First gear of a tiny servo's reduction, fixed on the motor's shaft. Heights are in millimetres from the motor's front face.
- Shaft 1.0, with a knurl 1.08 across from 1.1 up to the shaft's end at 3.1.
- Drives a 31-tooth aluminium wheel at 3.875:1: module 0.3, 20 degrees, shift -0.45, tip diameter 9.7, face from 1.3 to 2.3, centres 5.85.
- The motor goes in with the pinion already on, through a 3.62 hole.
- Another wheel turns above, its underside at 4.0; its tips pass 1.0 from the shaft's axis.
- 1.1 mN m at stall; up to 19,500 rpm, both ways.
- 100,000 a year. Our finest hob is module 0.3.

A ratio of 3.875 to a 31-tooth wheel means 8 teeth. A shift of +0.45 balances the wheel's -0.45 and keeps the centres at 0.3 x 39 / 2 = 5.85 mm.

The tooth force is only 1.1 / 1.2 = 0.9 N, so free-cutting brass is strong enough. It is turned and drilled from bar, parted off and hobbed. The bore is a plain 1.0 mm, and the shaft's knurl bites into it; 0.46 mm of metal is left between bore and tooth roots.

The pinion is 2.0 mm long, as long as the knurl. It covers the wheel's 1.0 mm face with some to spare at both ends and stays 0.9 mm below the wheel that sweeps over it. Tips of 3.22 mm pass the 3.62 mm hole.

The part in CadQuery (millimetres):

```python
"""Motor pinion. Its lower end lies at z = 0, which is 1.1 above the motor's front face."""

import math
import cadquery as cq

MODULE = 0.3
PINION_TEETH = 8
SHIFT = 0.45
BACKLASH = 0.01
PINION_D = 3.22
MOTOR_PINION_L, MOTOR_PINION_BORE = 2.0, 1.0


def polar(radius, degrees):
    return radius * math.cos(math.radians(degrees)), radius * math.sin(math.radians(degrees))


def tooth_outline(teeth, shift, tip_d, backlash=BACKLASH):
    """Involute teeth of 20 degrees, with one tooth on +x."""
    angle = math.radians(20)
    base = MODULE * teeth / 2 * math.cos(angle)
    tip, root = tip_d / 2, MODULE * (teeth / 2 - 1.25 + shift)
    flank = (base + tip) / 2

    def half(radius):
        roll = math.acos(min(base / radius, 1))
        thick = (math.pi / 2 + 2 * shift * math.tan(angle) - backlash / MODULE) / teeth
        return math.degrees(thick + math.tan(angle) - angle - math.tan(roll) + roll)

    pitch = 360 / teeth
    outline = cq.Workplane("XY").moveTo(*polar(root, -half(base)))
    for middle in (k * pitch for k in range(teeth)):
        outline = (
            outline.lineTo(*polar(base, middle - half(base)))
            .threePointArc(polar(flank, middle - half(flank)), polar(tip, middle - half(tip)))
            .threePointArc(polar(tip, middle), polar(tip, middle + half(tip)))
            .threePointArc(polar(flank, middle + half(flank)), polar(base, middle + half(base)))
            .lineTo(*polar(root, middle + half(base)))
            .threePointArc(polar(root, middle + pitch / 2), polar(root, middle + pitch - half(base)))
        )
    return outline.close()


result = (
    tooth_outline(PINION_TEETH, SHIFT, PINION_D)
    .extrude(MOTOR_PINION_L)
    .faces(">Z")
    .workplane(origin=(0, 0, MOTOR_PINION_L))
    .hole(MOTOR_PINION_BORE)
)
```
